This is the middle section of a small waterproof servo, between two plastic covers. It also cools the motor. Datum: plan centre on the lower joint face, z up, y along the case.

- Outline flush with the covers: 20 x 40.6 mm, R1; upper joint at z 22.
- Cover lips, 17.3 x 37.9 mm with 45° corners 2.45 mm from the screw axes, enter 1.6 mm from below and 1.2 mm from above. Parts inside the upper lip reach down to z 19.8.
- A 0.9 mm sealing cord lies round each lip and needs a flat face.
- Four 2 mm screws pass at (±7.9, ±18.2).
- Motor: diameter 17, z 1.8 to 19.8, axis (0, -10.1), held from above; 1 W lasting, 9 W briefly.
- Potentiometer: 16.6 mm wide at y 10.3, down to z 14.
- Board: 17.2 mm wide, y -1.3 to 18.9, inserted from below, stopping with its top at z 6.2.
- Lead neck at the +y end, on the lower face: 5.7 x 2.55 mm, soft, to be squeezed.
- 50,000 a year, splashed with muddy water.

Heat and a nearly constant section point to extruded 6063, sawn to length and anodised against the wet.

The motor gets a round seat bored to 17.3 mm. The can is held from above, so it hangs free, with a 0.15 mm gap for heat paste. The side walls there are 1.35 mm, and a 1 mm web closes the seat towards the bay for board and potentiometer.

Both ends are milled to an eight-sided register, 17.4 x 38 mm, which gives the lips 0.05 mm a side. The upper register is 2.5 mm deep, to clear what hangs inside the lip. The lower one runs up to z 6.2. The bay's corners are cut 0.9 mm further in than the register's, so its floor leaves ledges that stop the board.

The register leaves 1.3 mm of flat wall for the seal along the sides. The 2.2 mm screw holes keep 1.0 mm to the outside and 1.3 mm to the room. A notch of 5.4 x 2.4 mm squeezes the lead's neck.

The part in CadQuery (millimetres):

```python
"""Middle case. Its lower joint face lies at z 3 here, so every z is 3 mm more than in the brief."""

import math
import cadquery as cq

CASE_W, CASE_L, CASE_R = 20, 40.6, 1
CASE_Z = 3
DECK_Z = 25
SCREW_X, SCREW_Y, SCREW_HOLE = 7.9, 18.2, 2.2
SCREWS = [(i * SCREW_X, j * SCREW_Y) for j in (1, -1) for i in (1, -1)]
ROOM_WALL, ROOM_CORNER, ROOM_R = 1.3, 2.4, 3  # the eight-sided room: wall, cut corner from the screw, radius
STAGES = [(0.3, 9, 51, 0.3), (0.3, 10, 50, 0.35), (0.4, 10, 35, 0.35), (0.4, 16, 41, 0.3)]
CENTRES = [m * (pinion + wheel) / 2 for m, pinion, wheel, _ in STAGES]
OUTPUT_Y = 10.3
MIDDLE_Y = OUTPUT_Y - CENTRES[3]
MOTOR_Y = MIDDLE_Y - CENTRES[0]
MOTOR_SEAT, MOTOR_RING, REGISTER_Z = 17.3, 1, 22.5  # the can hangs free in the case, and heat paste fills the gap
BOARD_Z = 8.2
BOARD_T = 1
LEDGE = 0.9
NOTCH_W = 5.4
NOTCH_H = 2.4
ROOM_X, ROOM_Y = CASE_W / 2 - ROOM_WALL, CASE_L / 2 - ROOM_WALL


def level(z):
    return cq.Workplane("XY", origin=(0, 0, z))


def room_outline(corner=ROOM_CORNER):
    """The eight-sided room inside the four screws; the covers' lips and the sealing cords follow it."""
    x, y = ROOM_X, ROOM_Y
    diagonal = SCREW_X + SCREW_Y - corner * math.sqrt(2)
    half = [(x, x - diagonal), (x, diagonal - x), (diagonal - y, y), (y - diagonal, y)]
    points = half + [(-u, -v) for u, v in half]
    return cq.Sketch().polygon(points + points[:1]).vertices().fillet(ROOM_R)


height = DECK_Z - CASE_Z

# a round seat for the motor, and a bay for board and potentiometer
seat = level(CASE_Z).center(0, MOTOR_Y).circle(MOTOR_SEAT / 2).extrude(height)
bay = (
    level(CASE_Z)
    .placeSketch(room_outline(corner=ROOM_CORNER + LEDGE))
    .extrude(height)
    .cut(level(CASE_Z).center(0, MOTOR_Y - CASE_L / 2).rect(CASE_W, CASE_L).extrude(height))
    .cut(level(CASE_Z).center(0, MOTOR_Y).circle(MOTOR_SEAT / 2 + MOTOR_RING).extrude(height))
    .edges("|Z")
    .edges("<Y")
    .fillet(0.6)
)

case = (
    level(CASE_Z)
    .rect(CASE_W, CASE_L)
    .extrude(height)
    .edges("|Z")
    .fillet(CASE_R)
    .cut(bay)
    .cut(seat)
)

# registers for the lips; the lower one's floor is the board's ledge
case = case.cut(level(REGISTER_Z).placeSketch(room_outline()).extrude(DECK_Z - REGISTER_Z))
case = case.cut(level(CASE_Z).placeSketch(room_outline()).extrude(BOARD_Z + BOARD_T - CASE_Z))

case = case.cut(level(CASE_Z).pushPoints(SCREWS).circle(SCREW_HOLE / 2).extrude(height))
case = case.cut(level(CASE_Z).center(0, CASE_L / 2).rect(NOTCH_W, 3 * ROOM_WALL).extrude(NOTCH_H))

result = case
```
